Air heated below this removable floor must rise evenly through an oven's load. Measure x from the air duct's face, y from the liner's front, z from the liner's bottom, in mm.

- Liner: right wall at x 464, back at y 386.
- Supports, tops at z 28.2: a lip on the duct, x 0 to 14, y 37 to 354; a ledge, x 438 to 464, y 52 to 342, with M4 threads at x 446, y 68 and 326.
- The duct spans y 31 to 360 and feeds air in below the floor. The gap behind it must not leak.
- Heater tops: z 18. Shelf rails start at z 38.
- The floor goes in and out through the door's mouth, x 3 to 461 inside its gasket, sill at z 18, with the shelf rails taken off.
- A stiffening rib, 14 wide, is fixed underneath from y 201.5 to 215.5, and air openings must stay clear of it.
- About 190 m³/h, partly to the strip before the floor.
- A 150 N tray may be set on it.
- 250 °C, vapour, detergent.
- 1,000 a year.

Many equal openings in thin sheet suit the turret punch: one 35 × 5 mm tool makes all 106 slots. The plate is 0.8 mm stainless steel 304, 457 mm wide and 354 mm deep, folded after punching.

The slots give 106 × 170 = 18,000 mm², so the estimated 190 m³/h rises at 0.053 / 0.018 = 2.9 m/s. An 18 mm lane between two middle rows leaves 2 mm on each side of the rib.

Front and back edges turn down 29 mm and stand on the liner's bottom. They stiffen the sheet, carry load past the heater and close the space below. Six slots of 25 × 3 mm in the front flange send some air into the strip before the floor, which would otherwise get none from below.

At the left rear corner a small foot, 28 mm long, turns down behind the duct. Without it, heated air would escape there and miss the load. A foot that stopped 8 mm short of the liner's back would still leave 8 × 28 = 224 mm² open. The corner relief is therefore only 2 × 2 mm and 2 mm deep; below it the foot meets the back flange, and joint and relief are welded shut.

The duct's rear wall ends at x −3 below the floor, 6.5 mm from the foot. The floor can't reach across, as it must pass the door's mouth at x 3. The duct's designer is therefore asked for a strip of 0.8 mm sheet, 28 mm high, welded behind that wall and reaching x 3; until the duct has it, 6.5 × 28 = 182 mm² stays open. The foot, 0.5 mm away, is pushed against the strip before the floor's screws are tightened. It starts 4 mm before the strip, so that the screws' play can't part them.

Two 5 mm holes pass the M4 screws into the ledge, with 0.5 mm of play all round.

The part in CadQuery (millimetres):

```python
"""Floor plate, in the oven's coordinates: the brief's zero point lies at (166, 14, 108)."""

import cadquery as cq

S = 0.8
MID_X = 398
LINER_R = 630
LINER_LOW = 108
LINER_BACK = 400
BAFFLE_FRONT = 45
BAFFLE_BACK = 374
FLOOR_Z = 137
FLOOR_W = 457
RELIEF = 2  # at the left rear corner, welded shut after folding
AIR_Y = 211
FLOOR_SLOT, SILL_SLOT = (35, 5), (25, 3)
FLOOR_SLOTS = [(197 + 42 * k, AIR_Y + v) for k in range(10) for v in (-139, -108, -77, -46, -23, 0, 23, 46, 77, 108, 139)
               if k != 1 or abs(v) not in (77, 108)]
SILL_SLOTS = [(194 + 78 * k, 123) for k in range(6)]
FLOOR_SCREWS = [(LINER_R - 18, AIR_Y + v) for v in (-129, 129)]


def block(xs, ys, zs):
    return cq.Workplane("XY", origin=(xs[0], ys[0], zs[0])).box(
        xs[1] - xs[0], ys[1] - ys[0], zs[1] - zs[0], centered=False
    )


left, back = MID_X - FLOOR_W / 2, LINER_BACK - 1
right = left + FLOOR_W

plate = (
    block((left, right), (BAFFLE_FRONT, back), (LINER_LOW, FLOOR_Z))
    .edges("|X and >Z").fillet(2 * S)
    .cut(
        block((left, right), (BAFFLE_FRONT + S, back - S), (LINER_LOW, FLOOR_Z - S))
        .edges("|X and >Z").fillet(S)
    )
    .cut(block((left, left + RELIEF), (back - RELIEF, back), (FLOOR_Z - RELIEF, FLOOR_Z)))
    .cut(block((left, left + 5), (BAFFLE_BACK - 6, back - RELIEF), (FLOOR_Z - S, FLOOR_Z)))
)

# a foot behind the duct; below the corner relief it meets the back flange and is welded to it
foot = (
    block((left, left + 5), (BAFFLE_BACK - 4, back - RELIEF), (LINER_LOW, FLOOR_Z))
    .edges("|Y and <X and >Z").fillet(2 * S)
    .cut(
        block((left + S, left + 5), (BAFFLE_BACK - 4, back - RELIEF), (LINER_LOW, FLOOR_Z - S))
        .edges("|Y and <X and >Z").fillet(S)
    )
    .union(block((left, left + S), (back - RELIEF, back - S), (LINER_LOW, FLOOR_Z - RELIEF)))
)
plate = plate.union(foot)

floor = cq.Workplane("XY", origin=(0, 0, FLOOR_Z))
sill = cq.Workplane("XZ", origin=(0, BAFFLE_FRONT, 0))
plate = (
    plate
    .cut(floor.pushPoints(FLOOR_SLOTS).slot2D(*FLOOR_SLOT).extrude(-S))
    .cut(sill.pushPoints(SILL_SLOTS).slot2D(*SILL_SLOT).extrude(-S))
    .cut(floor.pushPoints(FLOOR_SCREWS).circle(5 / 2).extrude(-8))
)

result = plate
```
